- Covers a window in the back of a robot's base and carries the backup battery board, so that the cells can be changed from outside.
- Datum: the window's centre.
- Window: 90 wide x 70 high, in a flat pad that reaches 56 mm up and down and 55 mm to one side. On the other side a neighbouring plate begins at 57 mm.
- Four M6 threads at ±44 across, ±47 up and down; a 2 mm rubber gasket lies on the pad.
- The board, 84 x 62 mm, hangs inside on four M3 spacers, at ±38 and ±27.
- Load: the board's weight and the gasket's squeeze.
- IP54, on a factory floor.
- The box behind the window also holds the motors' 400 V cables; the base is earthed.
- Annual quantity 300.

Board and lid come off as one unit, so the lid is a flat plate with two patterns of holes. It is cut by laser from 4 mm steel, tumbled and painted. That thickness keeps it flat against the gasket between screws up to 94 mm apart.

It measures 110 x 112 mm, which fills the pad and leaves 2 mm to the neighbouring plate. The four Ø6.6 holes lie above and below the window, with sealing land between them and its edge.

The spacers' holes are Ø3.4, narrower than the sheet is thick, so they are drilled. They lie inside the window, so the board passes through it with 3 mm to spare at the sides and 4 mm above and below. These four holes lead straight into the box, and without sealant only hard faces would close them: the screw heads outside and the spacers inside. Water can creep between such faces, so sealant goes under each M3 head before it is tightened. The splash test has to look at them first.

Paint and rubber part the lid from the base, and 400 V cables run behind it, so plain screws can't be trusted to earth it. One of its M6 screws therefore has a captive toothed washer, 12 mm across and 1.5 mm thick, that bites through the paint under its head; the screw's thread leads on to the earthed base. After a change of cells it may go back into any of the four holes. This M6 x 16 still has 16 - 1.5 - 4 - 1.7 = 8.8 mm of thread in the base.

The part in build123d (millimetres):

```python
"""Battery lid. The window's centre is at x = 151, y = 0; the lid lies on its gasket at z = 0, and z points out of the box."""

import math
from typing import NamedTuple
from build123d import *

UP = Plane.XY


def polar(r, degrees, about=(0, 0)):
    return about[0] + r * math.cos(math.radians(degrees)), about[1] + r * math.sin(math.radians(degrees))


def grid(u, v, about=(0, 0)):
    return [(about[0] + a * u, about[1] + b * v) for a, b in ((1, 1), (-1, 1), (-1, -1), (1, -1))]


THREAD = {3: (0.5, 3.4, 6.5, 5.5, 2.5), 4: (0.7, 4.5, 8, 7, 3), 5: (0.8, 5.5, 10, 8.5, 4), 6: (1, 6.6, 11, 10, 5), 8: (1.25, 9, 15, 13, 6),
          10: (1.5, 11, 18, 16, 8), 12: (1.75, 13.5, 20, 18, 10), 16: (2, 17.5, 26, 24, 14), 20: (2.5, 22, 33, 30, 17)}
LEAD = 0.8  # lead-in chamfer of seats and spigots


class Seat(NamedTuple):
    """A bore or a faced ring, cut from top down to floor along its frame's z. core: the hole that is there before."""
    on: Plane
    d: float
    top: float
    floor: float
    core: float = 0
    at: tuple = (0, 0)
    mouth: float | None = None  # where a fitting bore has its lead-in


class Holes(NamedTuple):
    """Holes from top down to floor. tap: length of thread; bore: a counterbore's diameter and floor; flat: without a drill's point."""
    on: Plane
    spots: list
    d: float
    top: float
    floor: float
    tap: float = 0
    bore: tuple = ()
    ream: bool = False
    through: bool = False
    flat: bool = False


class Bolts(NamedTuple):
    """A pattern of ISO 4762 screws, class 12.9: their heads bear at head, their thread begins at face."""
    size: int
    length: int
    spots: list
    head: float
    face: float

    @property
    def way(self):
        return math.copysign(1, self.head - self.face)

    @property
    def thread(self):
        return math.ceil(self.length - abs(self.head - self.face) + 1.5 * THREAD[self.size][0])

    def tapped(self, on=UP, through=None):
        if through is not None:
            return Holes(on, self.spots, self.size, self.face, through, abs(self.face - through), through=True)
        return Holes(on, self.spots, self.size, self.face, self.face - self.way * math.ceil(self.thread + 2 * THREAD[self.size][0]), self.thread)

    def clear(self, on=UP, top=None, floor=None):
        bore = () if top is None else (THREAD[self.size][2], self.head)
        return Holes(on, self.spots, THREAD[self.size][1], self.head if top is None else top, self.face if floor is None else floor, bore=bore, through=True)

    def places(self, on):
        return [on.location * Pos(u, v, self.head) * Rot(0 if self.way > 0 else 180, 0, 0) for u, v in self.spots]


BOX_REAR = 455
REAR_PAD = (412, 112)
PANEL_T = 4
PANEL_FACE = BOX_REAR + 1
PANEL_AT = (-56, 0)
BOARD_AT = (151, 0)
BATTERY_LID = (110, REAR_PAD[1])
BOARD = (84, 62)
GASKET_SET = 1.7
SLIT = 0.2
PANEL_SCREWS = Bolts(6, 16, grid(138, 47, PANEL_AT) + grid(46, 47, PANEL_AT), PANEL_FACE + GASKET_SET + PANEL_T, PANEL_FACE)
BATTERY_SCREWS = PANEL_SCREWS._replace(spots=grid(44, 47, BOARD_AT))  # one has a captive toothed washer, which earths the lid
ADD = Mode.ADD
CUT = Mode.SUBTRACT


def corners(points):
    """A polygon's runs and corner arcs. A point is (u, v) or (u, v, radius); each corner comes out as (in, middle, out) or (point,)."""
    out = []
    for before, here, after in zip(points[-1:] + points[:-1], points, points[1:] + points[:1]):
        p, r = Vector(*here[:2]), here[2] if len(here) > 2 else 0
        a, b = (Vector(*before[:2]) - p).normalized(), (Vector(*after[:2]) - p).normalized()
        half = math.radians(a.get_angle(b)) / 2
        out.append((p + a * (r / math.tan(half)), p + (a + b).normalized() * (r / math.sin(half) - r), p + b * (r / math.tan(half))) if r else (p,))
    return out


def hull(circles):
    """The same for a band drawn tight round circles (u, v, radius), listed anticlockwise."""
    normals = [math.degrees(math.atan2(b[1] - a[1], b[0] - a[0]) - math.acos((a[2] - b[2]) / math.dist(a[:2], b[:2]))) for a, b in zip(circles, circles[1:] + circles[:1])]
    turns = [(start, start + (end - start) % 360 / 2, end) for start, end in zip(normals[-1:] + normals[:-1], normals)]
    return [tuple(Vector(*polar(c[2], a, c)) for a in angles[:3 if c[2] else 1]) for c, angles in zip(circles, turns)]


def outline(bends):
    """The face inside corners() or hull()."""
    edges = []
    for here, after in zip(bends, bends[1:] + bends[:1]):
        edges += [Edge.make_three_point_arc(*here)] if len(here) == 3 else []
        edges += [Edge.make_line(here[-1], after[0])] if (here[-1] - after[0]).length > 1e-6 else []
    return Face(Wire(edges))


def shape(*points):
    return outline(corners(list(points)))


def oblong(u, v, r=0, about=(0, 0)):
    """The corners of a rectangle u by v with rounded corners."""
    return [(*p, r) for p in grid(u / 2, v / 2, about)]


def turned(profile, on=UP, at=(0, 0)):
    """The solid of a profile of (r, z) or (r, z, corner radius)."""
    return (on.location * Pos(*at)) * Solid.revolve(Plane.XZ.location * shape(*profile), 360, Axis.Z)


def prism(face, z0, z1, on=UP, mode=ADD):
    extrude(on.offset(z0).location * face, amount=z1 - z0, dir=on.z_dir, mode=mode)


def machine(*features):
    """Cuts seats and holes."""
    cutters = []
    for f in features:
        way = math.copysign(1, f.top - f.floor)
        if isinstance(f, Seat):
            r = f.d / 2
            wall = [(r, f.top)] if f.mouth is None else [(r, f.mouth - way * LEAD), (r + LEAD, f.mouth), (r + LEAD, f.top + way)]
            cutters.append(turned([(0, f.floor), (r, f.floor), *wall, (0, wall[-1][1])], f.on, f.at))
            continue
        top, floor = f.top + way * 0.5, f.floor - way * 0.5 * f.through
        if f.tap and not f.through:
            core, end = (f.d - THREAD[f.d][0]) / 2, f.top - way * f.tap
            wall = [(core, floor), (core, end), (f.d / 2, end), (f.d / 2, top)]
        elif f.bore:
            wall = [(f.d / 2, floor), (f.d / 2, f.bore[1]), (f.bore[0] / 2, f.bore[1]), (f.bore[0] / 2, top)]
        else:
            wall = [(f.d / 2, floor), (f.d / 2, top)]
        cutters += [turned([(0, floor), *wall, (0, top)], f.on, spot) for spot in f.spots]
    add(cutters, mode=CUT)


class Flat(NamedTuple):
    """A piece of sheet: its edge (a diameter, or as from corners or hull), its windows, its round holes (diameter, spots), and its slits (from, to)."""
    t: float
    edge: list
    windows: list
    holes: list
    slits: list = []

    @property
    def face(self):
        return outline(self.edge) if isinstance(self.edge, list) else Face(Wire.make_circle(self.edge / 2))


def slot(d, a, b):
    return hull([(*a, d / 2), (*b, d / 2)])


BOARD_SPOTS = grid(BOARD[0] / 2 - 4, BOARD[1] / 2 - 4)
SPACER_SPOTS = [(BOARD_AT[0] + u, v) for u, v in BOARD_SPOTS]
BATTERY_FLAT = Flat(PANEL_T, corners(oblong(*BATTERY_LID, 8, BOARD_AT)), [], [(THREAD[6][1], BATTERY_SCREWS.spots)])
BATTERY_HOLES = Holes(UP, SPACER_SPOTS, THREAD[3][1], PANEL_T, 0, through=True)  # closed by sealant under the screws' heads


def flat_piece(flat, *cuts):
    with BuildPart() as piece:
        prism(flat.face, 0, flat.t)
        for window in [*flat.windows, *(slot(SLIT, (a.X, a.Y), (b.X, b.Y)) for a, b in flat.slits)]:
            prism(outline(window), 0, flat.t, mode=CUT)
        machine(*(Holes(UP, spots, d, flat.t, 0, through=True) for d, spots in flat.holes), *cuts)
    return piece.part


def on(frame, z=0.0, spin=0.0, at=(0, 0), flip=False):
    """A place on a frame's axis: z along it, turned by spin, and upside down if flipped."""
    return frame.location * Pos(*at, z) * Rot(0, 0, spin) * Rot(180 * flip, 0, 0)


result = flat_piece(BATTERY_FLAT, BATTERY_HOLES)
```
